- Holds the eight springs of an RJ45 jack at their roots, so that they can be fitted to the jack housing together.
- Datum: port centre on the circuit board's front face, which backs the part; y up, z to the front.
- Springs: strip 0.35 thick, at 1.02 pitch in x, by turns at y 0.5 and y -2.5. Roots are 1.55 wide from z 0.3 to 1.3, with barbs 0.08 proud a side; tails are 0.6 wide and go on into the board.
- Each spring is pushed upwards with up to 2.4 N, about 9 mm from the board, for years.
- Housing: seat 10 wide, y -4.1 to 7.15, 1.3 deep. Beside it are two passages, 12.0 across their outer walls and 3.6 high about y -0.625, which widen to 12.9 in front of z 6.4.
- Up to 60 °C, tails soldered in place, UL 94 V-0.
- 600,000 a year.

The roots must not work loose under years of spring load, and the tails are soldered a millimetre or two away. PBT-GF30 V0 resists both creep and heat, and moulds in many cavities.

A plate 9.9 x 11.15 x 1.3 mm fills the seat. Its slits are as thick as the strip, with no play, and the barbs bite into their ends. Each slit narrows to 0.7 mm for the last 0.3, which stops the spring's shoulders at the right height. A 0.1 mm chamfer leads the strip in. Two staggered rows leave 0.49 mm of plastic between neighbouring slits; in one row they would overlap.

Two arms, 0.9 mm thick at the root and 0.6 at the tip, run up the passages and hook 0.3 mm barbs in front of the ledges. Snapping in bends each about 0.31 mm over 5.15, a strain of 1.5 x 0.9 x 0.31 / 5.15² = 1.6 %. Such plastic breaks near 2.5 %, so this is for one assembly, not for repeated use.

The part in FreeCAD (millimetres):

```python
"""Contact insert."""

from math import radians, tan

import FreeCAD as App
import Part
from FreeCAD import Vector

PLAY = 0.1
DRAFT = 0.5
SLOPE = tan(radians(DRAFT))
JACK_W = 15.3
MOUTH_H = 6.95
MOUTH_FLOOR = -4.1
PINS, PIN_PITCH = 8, 1.02
SEAT_W, SEAT_TOP, INSERT_T, SLIT_FLOOR, SLIT_LEAD = 10, 7.15, 1.3, 0.3, 0.1
ARM_SPAN, ARM_W, ARM_ROOT, ARM_TIP, SNAP, SNAP_Z, SNAP_H = 11.8, 3.4, 0.9, 0.7, 0.3, 6.4, 1.1
SPRING_T = 0.35
ROOT_W = 1.55
SPRING_TAIL = 0.6
SHORT_TAIL = 0.5
LONG_TAIL = -2.5
PIN_XS = [(i - (PINS - 1) / 2) * PIN_PITCH for i in range(PINS)]
TAIL_XYS = list(zip(PIN_XS, [SHORT_TAIL, LONG_TAIL] * (PINS // 2)))
GROOVE_Y = MOUTH_FLOOR + MOUTH_H / 2


def drafted_band(width, low, high, height):
    """A rectangle about the y axis, between low and high, drawn up from z = 0, narrowing by the mould's draft."""
    inset = height * SLOPE
    # A wedge narrows along y, so it is made lying down and then stood up
    wedge = Part.makeWedge(
        -width / 2, 0, -high, -high + inset, -width / 2 + inset,
        width / 2, height, -low, -low - inset, width / 2 - inset,
    )
    wedge.rotate(Vector(0, 0, 0), Vector(1, 0, 0), 90)
    return wedge


def mirrored(half):
    """The corners of a symmetric outline, from those of its right half."""
    return half + [(-x, y) for x, y in reversed(half) if x]


def snap_arm():
    """Right half of the insert's snap arms (x, z), from the plate's back round the barb to the plate's front."""
    root, catch = ARM_SPAN / 2, SNAP_Z + PLAY / 2
    neck = root + catch * SLOPE
    return [(root, 0), (neck, catch), (neck + SNAP, catch), (neck + SNAP, catch + SNAP), (neck - PLAY, SNAP_Z + SNAP_H),
            (neck - ARM_TIP, SNAP_Z + SNAP_H), (root - ARM_ROOT, INSERT_T)]


# Clamps the springs' roots in two rows of slits, which fit the strip without play and into which the barbs bite
span = drafted_band(JACK_W, GROOVE_Y - ARM_W / 2, GROOVE_Y + ARM_W / 2, SNAP_Z + SNAP_H)
plate = drafted_band(SEAT_W - PLAY, MOUTH_FLOOR + PLAY / 2, SEAT_TOP - PLAY / 2, INSERT_T)
corners = [Vector(x, -ARM_W, z) for x, z in mirrored(snap_arm())]
outline = Part.makePolygon(corners + corners[:1])
arms = Part.Face(outline).extrude(Vector(0, 2 * ARM_W, 0))
contact_insert = arms.common(span).fuse(plate).removeSplitter()
for width, floor in (SPRING_TAIL + PLAY, 0), (ROOT_W, SLIT_FLOOR):
    slits = [
        Part.makeBox(width, SPRING_T, INSERT_T, Vector(x - width / 2, y - SPRING_T / 2, floor))
        for x, y in TAIL_XYS
    ]
    contact_insert = contact_insert.cut(slits).removeSplitter()

# The slits' long edges at the plate's front are the only ones as long as the springs' roots are wide
slit_edges = [e for e in contact_insert.Edges if abs(e.Length - ROOT_W) < 1e-4]
contact_insert = contact_insert.makeChamfer(SLIT_LEAD, slit_edges)

result = contact_insert
Part.show(result)
```
